- Purpose: a place low in a roller conveyor for a line builder's own field unit, 350 x 700 mm and up to 40 kg.
- It lies on two cross braces of 50.8 mm square tube, 780 mm apart between their centre lines, tops at 130 mm above the floor. Datum: midway between them.
- Cross beams overhead start at 340 mm above the floor.
- It stays in place for good and must not rattle when moulds of a tonne roll past.
- Sag under the unit: 3 mm at most.
- People reach in by hand, so no sharp edges.
- 12 a year.

A flat plate across the two braces is all this needs. It is laser-cut from 6.35 mm S235 and welded down, so it can't rattle.

At 830 mm long it covers both braces to within half a millimetre of their outer sides. At 420 mm wide it leaves 35 mm on each side of the unit.

The thickness follows from the sag. With the whole 40 kg in the middle of the 729 mm free span, and the ends taken as merely resting, 392 N x 729³ / 48EI gives 1.7 mm and 25 MPa. The real load is spread out and the ends are welded, so it will bend less.

Corners are rounded to 6 mm and both faces' edges are broken by 0.5 mm, for hands.

The model, in CadQuery:

```python
"""Conveyor shelf."""

import cadquery as cq

T6 = 6.35
EDGE_BREAK = 0.5
SHELF = (420, 830)


def make_conveyor_shelf():
    return (
        cq.Workplane("XY")
        .rect(*SHELF)
        .extrude(T6)
        .edges("|Z")
        .fillet(6)
        .faces("<Z or >Z")
        .edges()
        .chamfer(EDGE_BREAK)
    )


result = make_conveyor_shelf()
```
